Design the mount that holds two tilt sensor boards at right angles in a balancing robot. Any error in that angle mixes the two directions of tilt.

- Each sensor board is 41 × 17 mm and stands on its long edge, parts outward. One faces +x, the other +y.
- Each has two 2.2 mm holes, at (-17.5, -4) and (17.5, 4) from its middle, the first figure along the board.
- The mount stands on a 1.6 mm carrier board. Seen from above, with the mount's middle as datum, that board has 3.2 mm holes at (-12, -12) and (12, 12).
- There is 19.8 mm of height between the carrier board and the deck above.
- The angle between the sensor boards: 90° within 0.3°.
- Dry indoor use, with small vibrations from stepper motors. Four a year.

The angle matters most, so the mount is one solid block with both seats milled on it; a bent or assembled bracket would have to be adjusted. An error of 0.1 mm across a 42 mm face is 0.14°, inside the limit. Acrylic is stiff enough for two light boards and takes small threads.

The block is 42 × 42 × 18 mm. Each face backs its whole sensor board with 0.5 mm to spare all round, and the top stays 1.8 mm below the deck.

Each face has two M2 holes, threaded 6 mm and drilled 8 mm. They lie on a diagonal, so at the corner that the two faces share, one hole is at 13 mm height and the other at 5 mm, and they pass without meeting. Two M3 holes in the underside, threaded 8 mm and drilled 10 mm, hold the block to the carrier board.

The part in build123d (millimetres):

```python
"""Sensor block. Holds the two gyro boards square to each other."""

from build123d import *

UP = (Align.CENTER, Align.CENTER, Align.MIN)
PITCH = {2: 0.4, 3: 0.5, 4: 0.7, 5: 0.8, 6: 1}
MODULE_SCREWS = [(-17.5, -4), (17.5, 4)]
BLOCK_W, BLOCK_H, BLOCK_SCREWS = 42, 18, [(-12, -12), (12, 12)]
BLOCK_THREADS = {3: (8, 10), 2: (6, 8)}  # depth of thread and of drill
BLOCK_FACES = [Rot(0, 0, a) * Pos(BLOCK_W / 2, 0, BLOCK_H / 2) * Rot(0, 90, 0) * Rot(0, 0, -90) for a in (0, 90)]

with BuildPart() as block:
    Box(BLOCK_W, BLOCK_W, BLOCK_H, align=UP)
    below = [Location((x, y, 0), (180, 0, 0)) for x, y in BLOCK_SCREWS]
    beside = [face * Pos(x, y) for face in BLOCK_FACES for x, y in MODULE_SCREWS]
    for d, places in ((3, below), (2, beside)):
        with Locations(*places):
            Hole(d / 2, BLOCK_THREADS[d][0])
            Hole((d - PITCH[d]) / 2, BLOCK_THREADS[d][1])

result = block.part
```
